This panel closes the locker's left side and carries the door. Datum: middle of outer face, x inward, y rearward, z up; mm. M5 holes are 5.8.

- Height −250 to 248; front face y −299.5.
- Roof, lapping outside: wall screws z 235, y 0 and ±230; front screws z 235, x 15 and 65.
- Floor tray (top z −220, side x 1): z −235, same y.
- Corner plates behind the front: x 15, z ±185 and ±235; the upper one reaches x 75.
- Back panel, inner face y 298.5: x 15, z ±100 and 235.
- Shelf rail: y −102, 58, 218; z −37 and 43.
- Hinges, on a face at x 30: 4.8 holes, y −288.5, z −168, −138, 128, 158.
- Shut door's back: y −279.5.

Each hinge pulls 130 N. Arms brush the doorway. 1,000 yearly.

One sheet can make the wall, the door post and the rear flange, so I fold all three from 1 mm galvanised steel: laser, then a hem and four folds on the brake.

The post is 30 mm wide. Its return runs back from the front and gives the hinges their face at x 30. A 15 mm ledge then turns into the doorway, 2 mm behind the shut door so that the door can't bind on it. The ledge ends in an open hem, so arms touch a fold, and the hem stiffens the edge.

At the top the post has an ear, 75 mm long from the wall. It fills the 1 mm between the roof's flange and the corner plate at the screw at x 65.

Return and ledge stop 1 mm above the floor and 1 mm below the ear. The rear flange stops above the floor too, so the tray's flange can lie against the back panel.

The model, in FreeCAD:

```python
"""Left side."""

import FreeCAD as App
import Part
from FreeCAD import Vector

T = 1  # panels
RELIEF = 0.5  # a notch reaches this far past a bend
NOTCH = 2 * T + RELIEF  # from a panel's outer face to the end of the flange beside it
HEM_L, HEM_T = 8, 4 * T  # an open hem, and its thickness over both layers
PLAN, PLAY = 600, 3  # the locker below, and its play between the stacking corners
POCKET = (PLAN + PLAY) / 2
DIMPLE_H = 2
HALF = POCKET - DIMPLE_H
HEIGHT = 500
FLANGE = 30  # rim of the top, sill, posts and rear flanges
WALL_TOP = HEIGHT / 2 - 2 * T  # under the bends of the top
OPEN_Z = HEIGHT / 2 - FLANGE
FOLD_FOOT = -OPEN_Z + T  # the sides' inner folds end above the floor
LEDGE = 15  # hemmed fold of each post, behind the door; the right one is its stop
LEDGE_PLAY = 2  # the left one lies further back, so that the door can't bind on it
HOLE = 5.8
SCREW_X, SCREW_Z = HALF - FLANGE / 2, (HEIGHT - FLANGE) / 2
BRACE_PITCH = 50
INNER_X, POST_Z = SCREW_X - BRACE_PITCH, SCREW_Z - BRACE_PITCH
SIDE_Y = 230
RAIL_Y, RAIL_PITCH = 58, 160
RAIL_Z, RAIL_STEP = -37, 80  # the row in use, and the spare row above it
BACK_Z = 100  # clear of the shelf in either row
SIDE_YS = (-SIDE_Y, 0, SIDE_Y)
RAIL_YS = (RAIL_Y - RAIL_PITCH, RAIL_Y, RAIL_Y + RAIL_PITCH)
POST_ZS = (-SCREW_Z, -POST_Z, POST_Z, SCREW_Z)
REAR_ZS = (-BACK_Z, BACK_Z, SCREW_Z)
WALL_HOLES = [(y, z) for y in SIDE_YS for z in (-SCREW_Z, SCREW_Z)]
WALL_HOLES += [(y, z) for y in RAIL_YS for z in (RAIL_Z, RAIL_Z + RAIL_STEP)]
BRACE_END = 10
EAR_L, EAR_R = HALF - INNER_X + BRACE_END, 3  # from the wall
FOLD_TOP = OPEN_Z - T  # the sides' inner folds end below the ears
DOOR_D = 20
HINGE_SPAN = 296
HINGE_ZS = (-HINGE_SPAN / 2, HINGE_SPAN / 2)
LEAF_HOLE_DEPTH = 11
LEAF_PITCH, LEAF_STAGGER = 30, 5  # the heads on one leaf pass those on the other
LEAF_HOLES = [i * LEAF_PITCH / 2 - LEAF_STAGGER for i in (-1, 1)]
HINGE_HOLE = 4.8
HINGE_SCREW_ZS = [z + hole for z in HINGE_ZS for hole in LEAF_HOLES]


def bent_edges(points):
    """Lines between pairs of points, each joined to the next by a tangent arc."""
    points = [Vector(x, y, -HEIGHT / 2) for x, y in points]
    edges = [Part.LineSegment(points[0], points[1]).toShape()]
    for i in range(2, len(points), 2):
        before, start, end, after = points[i - 2:i + 2]
        chord = end - start
        length = chord.Length
        bisector = (start - before).normalize() + chord.normalize()
        middle = start + bisector * (length / bisector.Length ** 2)
        edges.append(Part.Arc(start, middle, end).toShape())
        edges.append(Part.LineSegment(end, after).toShape())
    return edges


# Rear flange, wall, post, return, ledge and hem, seen from above
rear, front = HALF - T, -HALF
ledge = front + DOOR_D + LEDGE_PLAY
edge, hem = FLANGE + LEDGE, ledge + HEM_T
r_in, r_out = T, 2 * T  # bends
outer = bent_edges([
    (FLANGE, rear), (r_out, rear),
    (0, rear - r_out), (0, front + r_out),
    (r_out, front), (FLANGE - r_out, front),
    (FLANGE, front + r_out), (FLANGE, ledge - r_in),
    (FLANGE + r_in, ledge), (edge - r_out, ledge),
    (edge - r_out, hem), (edge - HEM_L, hem),
])
inner = bent_edges([
    (edge - HEM_L, hem - T), (edge - r_out, hem - T),
    (edge - r_out, ledge + T), (FLANGE + r_in, ledge + T),
    (FLANGE - T, ledge - r_in), (FLANGE - T, front + r_out),
    (FLANGE - r_out, front + T), (r_out, front + T),
    (T, front + r_out), (T, rear - r_out),
    (r_out, rear - T), (FLANGE, rear - T),
])
hem_end = bent_edges([(edge - HEM_L, hem), (edge - HEM_L, hem - T)])
flange_end = bent_edges([(FLANGE, rear - T), (FLANGE, rear)])
profile = Part.Face(Part.Wire(outer + hem_end + inner + flange_end))
side = profile.extrude(Vector(0, 0, HEIGHT / 2 + WALL_TOP))

# Return and ledge stop short of the floor and the ear; the rear flange stops short of the floor
side = side.cut([
    Part.makeBox(2 * FLANGE, HALF, HEIGHT, Vector(FLANGE - NOTCH, -HALF, FOLD_TOP)),
    Part.makeBox(2 * FLANGE, HALF, HEIGHT, Vector(FLANGE - NOTCH, -HALF, FOLD_FOOT - HEIGHT)),
    Part.makeBox(2 * FLANGE, FLANGE, HEIGHT, Vector(-FLANGE, rear - NOTCH, FOLD_FOOT - HEIGHT)),
])

ear = Part.makeBox(
    EAR_L - FLANGE / 2, T, WALL_TOP - OPEN_Z, Vector(FLANGE / 2, -HALF, OPEN_Z)
)
corners = [e for e in ear.Edges if e.BoundBox.XMin > FLANGE and e.BoundBox.ZLength < T]
ear = ear.makeFillet(EAR_R, corners)
side = side.fuse(ear).removeSplitter()

wall_holes = [
    Part.makeCylinder(HOLE / 2, 2 * T, Vector(-T, y, z), Vector(1, 0, 0))
    for y, z in WALL_HOLES
]
# A rear flange takes the back
inner_x = FLANGE / 2
post_holes = [
    Part.makeCylinder(HOLE / 2, HALF, Vector(x, 0, z), Vector(0, -1, 0))
    for x, z in [(inner_x, z) for z in POST_ZS] + [(HALF - INNER_X, SCREW_Z)]
]
rear_holes = [
    Part.makeCylinder(HOLE / 2, HALF, Vector(inner_x, 0, z), Vector(0, 1, 0))
    for z in REAR_ZS
]
hinge_holes = [
    Part.makeCylinder(
        HINGE_HOLE / 2, T, Vector(FLANGE, LEAF_HOLE_DEPTH - HALF, z), Vector(-1, 0, 0)
    )
    for z in HINGE_SCREW_ZS
]

result = side.cut(wall_holes + post_holes + rear_holes + hinge_holes).removeSplitter()
Part.show(result)
```
